- Shields the rail under a stone saw's bridge from spray thrown at its front.
- Datum: the lower front edge of the bridge beam. The rail and its runner blocks hang down to 59 mm below it.
- A carriage travels the whole length. Its upright plate passes 26 mm in front of the beam, and its lower arm 74 mm below.
- The bridge's end cheeks are 4,430 apart.
- The beam's flat front face may be drilled and tapped from 15 mm above the datum.
- Load: water and grit only. It is in plain view.
- The shop's press brake folds no more than 3 m.
- 60 a year.

The shield must be one straight piece over 4.4 m, longer than the brake can fold. A sawn 100 x 20 x 2 hollow section does the job and is stiff by itself.

Twenty millimetres of depth leaves 6 to the passing carriage plate. The tube hangs 62 below the beam, 3 lower than the blocks and 12 above the carriage's lower arm. At 4,420 long it has 5 free at each end.

Screw heads on the front would eat into that 6 mm. So the front wall has six 12.5 mm holes that let an M6 button head through, and the head clamps the rear wall from inside. The rear holes are 8 mm, to forgive pitch errors over the length. They sit 22 above the beam's lower edge.

The front holes also let spray into the tube. It lies level, and with only its open ends to drain it, water and grit would stay inside and rust the bare steel. So the bottom wall has six 8 mm drain holes, one below each screw.

The model, in build123d:

```python
"""Apron. The origin is the middle of the tube, 12 below the beam's lower front edge and 10 in front of it; y points to the beam.
APRON_Z and the screws' 1587 are heights above the floor, where that edge lies at 1565."""

import math
from build123d import *

EDGE_BREAK = 0.3
BRIDGE_HALF = 2198
APRON_Z, APRON_SCREWS = 1553, [(x, 1587) for x in (-2100, -1300, -560, 560, 1300, 2100)]
ADD = Mode.ADD
CUT = Mode.SUBTRACT


def shifted(points, du, dv):
    return [(u + du, v + dv, *r) for u, v, *r in points]


def plane(axis, level):
    """Sketch plane across an axis: (y, z) across x, (x, z) across y, (x, y) across z."""
    return {"x": Plane.YZ.offset(level), "y": Plane.XZ.offset(-level), "z": Plane.XY.offset(level)}[axis]


def pull(sketch, axis, a, b, mode):
    extrude(sketch, amount=abs(b - a), dir=[math.copysign(axis == k, b - a) for k in "xyz"], mode=mode)


def rounds(axis, a, b, d, centres=((0, 0),), mode=ADD):
    with BuildSketch(plane(axis, a)) as sketch:
        with Locations(*centres):
            Circle(d / 2)
    pull(sketch.sketch, axis, a, b, mode)


def holes(axis, a, b, d, centres=((0, 0),)):
    rounds(axis, a, b, d, centres, CUT)


def tube(axis, a, b, w, h, wall, sawn=True):
    """Cold-formed steel hollow section, centred on the axis."""
    with BuildSketch(plane(axis, a)) as sketch:
        RectangleRounded(w, h, 1.5 * wall)
        RectangleRounded(w - 2 * wall, h - 2 * wall, 0.5 * wall, mode=CUT)
    pull(sketch.sketch, axis, a, b, ADD)
    if sawn:
        break_ends(axis)


def break_ends(axis, feature=chamfer):
    """Both ends of a sawn length, deburred."""
    flats = faces().filter_by(GeomType.PLANE).sort_by(Axis((0, 0, 0), plane(axis, 0).z_dir))
    feature(flats[0].edges() + flats[-1].edges(), EDGE_BREAK)


with BuildPart() as p:
    tube("x", -BRIDGE_HALF - 12, BRIDGE_HALF + 12, 20, 100, 2)  # a tube, as the brake is too short
    holes("y", 0, 10, 8, shifted(APRON_SCREWS, 0, -APRON_Z))
    holes("y", 0, -10, 12.5, shifted(APRON_SCREWS, 0, -APRON_Z))
    holes("z", 0, -50, 8, [(x, 0) for x, _ in APRON_SCREWS])  # drain the spray that the front holes let in

result = p.part
```
